The hook turns a piston's stroke into the closing of two gripper jaws. Origin: rod axis, at the underside of the hook's head with the jaws shut; Z toward the fingertips.

The piston sits at Z −17.45 with an 8 mm pilot and an M4 screw from behind. Between them the rod slides through a seal and an 8 mm H7 bore. The piston moves 8.57 mm toward +Z, which must open each jaw 6 mm along Y. It pulls with up to 600 N to close.

Each jaw starts at Z 7.75, with a T-slot at 35° to Z. Square to the slot from the origin, its lip lies from 8.65 to 11.1 mm and its end at 13.6 mm. The slot is 5.3 mm wide at the lip, 9.8 mm behind. Room: 10.4 × 39 mm, up to a cover at Z 21.65. Quantity: 400 a year.

Pulling back, each slide draws a jaw inward by its lip. Without friction one side carries 300 / sin 35° = 523 N. Two lips, 2.1 mm wide and engaged over 5.8 mm when shut, take it at 21 MPa. They slide at every grip, so the hook is 16MnCr5, case-hardened.

The head is 9.5 mm wide, 32 mm long and 12.5 mm high. Moved up 8.57 mm it stops 0.6 mm under the cover. The T's neck is 5 mm wide and its flange 2.4 mm thick, with 0.05 mm play at each face of the slot.

Rod and head are one piece, so no joint lies between piston and jaws except the M4 thread in the rod's end. The rod is 7.96 mm in its H7 bore, and is ground after hardening because it runs in a seal. The slides are milled from each side.

The part in CadQuery (millimetres):

```python
"""Wedge hook, in the gripper's coordinates: the brief's origin, on the rod's axis at the underside of the head, lies at Z 41.65 here. The axes point the same way."""

import math
import cadquery as cq

BASE_Z = 19
OVAL_T = 7
GASKET_SEAT = 0.8
ROD_D = 8
ROD_PLAY = 0.04
ROD_PILOT = 1
WEDGE_ANGLE, WEDGE_W, WEDGE_NECK, WEDGE_H, WEDGE_Y, WEDGE_Z = 35, 9.5, 5, 12.5, 16, 41.65
WEDGE_CORE = 8.5
SLOT_NEAR = 11.1
SLOT_FAR = 13.6
SLIDE_PLAY = 0.05
OVAL_Z = BASE_Z - GASKET_SEAT
ROD_END = OVAL_Z + OVAL_T - ROD_PILOT
SIDES = (1, -1)
PITCHES = {2: 0.4, 2.5: 0.45, 3: 0.5, 4: 0.7, 5: 0.8, 6: 1}
POINT = 0.5 / math.tan(math.radians(59))  # a drill's point, in diameters


def tapped(z, d, depth, core_depth):
    """A tapped hole's cutter, upwards from z on the rod's axis."""
    core = d - PITCHES[d]
    thread = cq.Workplane("XY", origin=(0, 0, z)).circle(d / 2).extrude(depth)
    drill = (
        cq.Workplane("XZ", origin=(0, 0, z))
        .polyline([(0, 0), (core / 2, 0), (core / 2, core_depth), (0, core_depth + POINT * core)])
        .close()
        .revolve(360, (0, 0, 0), (0, 1, 0))
    )
    return thread.union(drill)


def slide_plane(side, distance):
    """Parallel to the wedge's slide on that side, so far from the middle of the wedge's underside. Its X is the gripper's."""
    normal = cq.Vector(0, side * math.cos(math.radians(WEDGE_ANGLE)), math.sin(math.radians(WEDGE_ANGLE)))
    return cq.Plane(cq.Vector(0, 0, WEDGE_Z) + normal * distance, xDir=(1, 0, 0), normal=normal)


def along_slide(side, near, far, x):
    """A bar parallel to the slide, between two of its planes and two limits in X."""
    return (
        cq.Workplane(slide_plane(side, near))
        .center((x[0] + x[1]) / 2, 0)
        .rect(x[1] - x[0], 80)
        .extrude(far - near)
    )


wedge = cq.Workplane("XY", origin=(0, 0, WEDGE_Z)).box(WEDGE_W, 2 * WEDGE_Y, WEDGE_H, centered=(True, True, False))
for side in SIDES:
    wedge = wedge.cut(along_slide(side, SLOT_FAR - SLIDE_PLAY, 30, (-WEDGE_W, WEDGE_W)))
    for x in ((WEDGE_NECK / 2, WEDGE_W), (-WEDGE_W, -WEDGE_NECK / 2)):
        wedge = wedge.cut(along_slide(side, WEDGE_CORE, SLOT_NEAR + SLIDE_PLAY, x))

rod_r = (ROD_D - ROD_PLAY) / 2
rod = (
    cq.Workplane("XZ")
    .polyline([(0, ROD_END), (rod_r - 0.3, ROD_END), (rod_r, ROD_END + 0.3), (rod_r, WEDGE_Z), (0, WEDGE_Z)])
    .close()
    .revolve(360, (0, 0, 0), (0, 1, 0))
)

result = wedge.union(rod).cut(tapped(ROD_END, 4, 8.5, 11))
```
